We need the upper case section of a micro servo, the one that houses its gears. Heights are from the servo's underside, x and y from the centre of the 12 x 23 mm body.

- It meets the middle section at z 19.5, over a spigot 10.66 x 21.76 x 0.5 mm, R4.48.
- Output bearing 8 x 2 mm at (0, 5.8), underside z 26, about 70 N at stall. A 5 mm shaft passes out; a disc turns above z 28.7.
- It holds two hardened gear pins: 1.005 x 5 at (3.16, -5.31), lower end z 18.1; 1.505 x 8 at (0, -0.5), lower end z 19.05.
- Gear tops: z 21.1 on the first pin, z 25.9 on the second (up to 9.46 across). The first pin's gear has a wheel 4.61 across, which stands up into this part to z 19.7. The output gear is 9.96 across.
- A frame plate with a 12.2 x 23.2 opening bears at z 24.5, with M2 screws at x ±8, y 0 and ±9.
- M1.4 screws come up at (±4.9, ±10.4) to z 23.05.

Make 3,000 a year.

Everything that sets the gears' centres is cut from the open underside in one set-up: bearing seat, pin holes and both ceilings. The material is 6061-T6, milled and anodised.

The ceilings, at z 21.2 and 26, stop the gears on their pins with 0.1 mm of float. Round the output the room is 10.16 mm across, 0.1 mm clear of the gear.

The bearing reaches z 28, above the 27.5 mm body, so a 9 mm boss 1 mm high surrounds it. A 0.1 mm relief makes the boss bear on the outer ring only.

The pin holes are 0.015 mm under the pins, for a press fit, and 1.9 and 1.05 mm deep. The second hole stops 0.45 mm below the outside.

Flanges 1.95 mm thick take the M2 threads and leave 0.5 mm outside them. The M1.4 threads are 4.1 mm deep, of which the screws use 3.55. A pocket over the motor saves weight and leaves a 0.8 mm roof.

The part in CadQuery (millimetres):

```python
"""Top case."""

import cadquery as cq
from math import acos, cos, radians, sin, tan

LENGTH, WIDTH, HEIGHT = 23, 12, 27.5
UPPER_SEAM = 19.5
CORNER_R = 1
EDGE_CHAMFER = 0.5
SMALL_LEAD_IN = 0.1
FLANGE_SPAN, FLANGES_OUTSIDE, FLANGES_INSIDE = 19, 21.5, 17.6
FLANGE_T = (FLANGES_OUTSIDE - FLANGES_INSIDE) / 2
UPPER_FLANGE = (HEIGHT + FLANGES_INSIDE) / 2
FLANGE_BEVEL, FLANGE_R = 22, 1.3
MOUNT_THREAD = 2
MOUNT_ROWS = 16
MOUNT_PITCH = 9
BOSS_D, BOSS_H, BOSS_CHAMFER, BOSS_HOLE = 9, 1, 0.3, 5.2
CASE_SCREW_D, CASE_SCREW_PITCH = 1.4, 0.3
SCREW_X = 4.9
SCREW_Y = 10.4
CASE_TAP_DEPTH = 4.1
PILOT_RUN_OUT = 0.7  # drilled beyond each blind thread
OUTPUT, MOTOR = (0, 5.8), (0, -5.15)
MAIN_CENTRES, FIRST_CENTRES, SECOND_CENTRES = 6.3, 3.16, 5.75
MIDDLE_PIN = (0, OUTPUT[1] - MAIN_CENTRES)
MOTOR_TO_MIDDLE = MIDDLE_PIN[1] - MOTOR[1]
FIRST_PIN_ANGLE = acos((FIRST_CENTRES**2 + MOTOR_TO_MIDDLE**2 - SECOND_CENTRES**2) / (2 * FIRST_CENTRES * MOTOR_TO_MIDDLE))
FIRST_PIN = (FIRST_CENTRES * sin(FIRST_PIN_ANGLE), MOTOR[1] + FIRST_CENTRES * cos(FIRST_PIN_ANGLE))
FIRST_PIN_D = 1
PIN_D = 1.5
END_FLOAT = 0.1
PRESS = 0.01
FIRST_TOP_HOLE, MIDDLE_TOP_HOLE = FIRST_PIN_D - PRESS, PIN_D - PRESS
GEAR_1_H, GEAR_2_H, GEAR_4_H = 2.25, 1.9, 4
UPPER_BEARING_OUTSIDE, UPPER_BEARING_WIDTH = 8, 2
UPPER_SEAT_D = UPPER_BEARING_OUTSIDE - PRESS
SPIGOT_H = 0.5
DECK = UPPER_SEAM + SPIGOT_H
GEAR_1_Z = 18.85
GEAR_2_Z = DECK
GEAR_4_Z = GEAR_2_Z + GEAR_2_H
LOW_CEILING = GEAR_1_Z + GEAR_1_H + END_FLOAT
HIGH_CEILING = GEAR_4_Z + GEAR_4_H + END_FLOAT
FIRST_HOLE_TOP, MIDDLE_HOLE_TOP = 23.1, 27.05
REGISTER_HALF_W, REGISTER_REACH, REGISTER_R = 5.35, 10.9, 4.5  # takes the middle case's spigot
OUTPUT_ROOM_D, WHEEL_4_ROOM_D, WHEEL_1_ROOM_D = 10.16, 9.6, 4.8
LIGHTENING_L, LIGHTENING_W, LIGHTENING_Y, ROOF_T = 8.6, 3.8, -8.4, 0.8
RING_RELIEF_D, RING_RELIEF_H = 6.6, 0.1  # the boss bears on the upper bearing's outer ring only
CASE_SCREWS = [(sx * SCREW_X, sy * SCREW_Y) for sx, sy in ((1, 1), (-1, -1), (-1, 1), (1, -1))]
MOUNT_HOLES = [(side * MOUNT_ROWS / 2, side * k * MOUNT_PITCH) for side in (1, -1) for k in (-1, 0, 1)]


def level(z):
    return cq.Workplane("XY", origin=(0, 0, z))


def from_below(at, z):
    return cq.Workplane(cq.Plane(origin=(*at, z), xDir=(1, 0, 0), normal=(0, 0, -1)))


def flange():
    tip_y = LENGTH / 2 - (FLANGE_SPAN - WIDTH) / 2 * tan(radians(FLANGE_BEVEL))
    right = [(WIDTH / 2, -LENGTH / 2), (FLANGE_SPAN / 2, -tip_y), (FLANGE_SPAN / 2, tip_y), (WIDTH / 2, LENGTH / 2)]
    plate = (
        level(UPPER_FLANGE)
        .polyline(right + [(-x, -y) for x, y in right])
        .close()
        .extrude(FLANGE_T)
        .edges("|Z")
        .edges("<X or >X")
        .fillet(FLANGE_R)
    )
    holes = level(UPPER_FLANGE).pushPoints(MOUNT_HOLES).circle(MOUNT_THREAD / 2).extrude(FLANGE_T)
    return plate.cut(holes)


body = (
    level(UPPER_SEAM)
    .rect(WIDTH, LENGTH)
    .extrude(HEIGHT - UPPER_SEAM)
    .edges("|Z")
    .fillet(CORNER_R)
    .faces(">Z")
    .edges()
    .chamfer(EDGE_CHAMFER)
)
boss = (
    level(HEIGHT)
    .moveTo(*OUTPUT)
    .circle(BOSS_D / 2)
    .extrude(BOSS_H)
    .faces(">Z")
    .edges()
    .chamfer(BOSS_CHAMFER)
)
case = body.union(flange()).union(boss)

# The gear room, whose two ceilings stop the gears on their pins, and a pocket over the motor
register = (
    level(UPPER_SEAM)
    .rect(2 * REGISTER_HALF_W, 2 * REGISTER_REACH)
    .extrude(LOW_CEILING - UPPER_SEAM)
    .edges("|Z")
    .fillet(REGISTER_R)
)
gear_room = (
    level(UPPER_SEAM)
    .moveTo(*OUTPUT)
    .circle(OUTPUT_ROOM_D / 2)
    .extrude(HIGH_CEILING - UPPER_SEAM)
    .moveTo(*MIDDLE_PIN)
    .circle(WHEEL_4_ROOM_D / 2)
    .extrude(HIGH_CEILING - UPPER_SEAM)
)
lightening = (
    level(UPPER_SEAM)
    .moveTo(0, LIGHTENING_Y)
    .slot2D(LIGHTENING_L, LIGHTENING_W)
    .extrude(HEIGHT - ROOF_T - UPPER_SEAM)
)
wheel_1_room = level(UPPER_SEAM).moveTo(*FIRST_PIN).circle(WHEEL_1_ROOM_D / 2).extrude(SPIGOT_H)
case = case.cut(register).cut(gear_room).cut(lightening).cut(wheel_1_room)

# Bearing seat and blind holes for the gear pins
case = (
    case.copyWorkplane(from_below(OUTPUT, HIGH_CEILING))
    .pushPoints([(0, 0)])
    .cskHole(UPPER_SEAT_D, UPPER_SEAT_D + 2 * SMALL_LEAD_IN, 90, UPPER_BEARING_WIDTH)
    .pushPoints([(0, 0)])
    .hole(RING_RELIEF_D, UPPER_BEARING_WIDTH + RING_RELIEF_H)
    .pushPoints([(0, 0)])
    .hole(BOSS_HOLE)
)
case = (
    case.copyWorkplane(from_below(MIDDLE_PIN, HIGH_CEILING))
    .pushPoints([(0, 0)])
    .cskHole(MIDDLE_TOP_HOLE, MIDDLE_TOP_HOLE + 2 * SMALL_LEAD_IN, 90, MIDDLE_HOLE_TOP - HIGH_CEILING)
)
case = (
    case.copyWorkplane(from_below(FIRST_PIN, LOW_CEILING))
    .pushPoints([(0, 0)])
    .cskHole(FIRST_TOP_HOLE, FIRST_TOP_HOLE + 2 * SMALL_LEAD_IN, 90, FIRST_HOLE_TOP - LOW_CEILING)
)

# Threads for the case screws
case = (
    case.copyWorkplane(from_below((0, 0), UPPER_SEAM))
    .pushPoints(CASE_SCREWS)
    .hole(CASE_SCREW_D, CASE_TAP_DEPTH)
    .pushPoints(CASE_SCREWS)
    .hole(CASE_SCREW_D - CASE_SCREW_PITCH, CASE_TAP_DEPTH + PILOT_RUN_OUT)
)

result = case
```
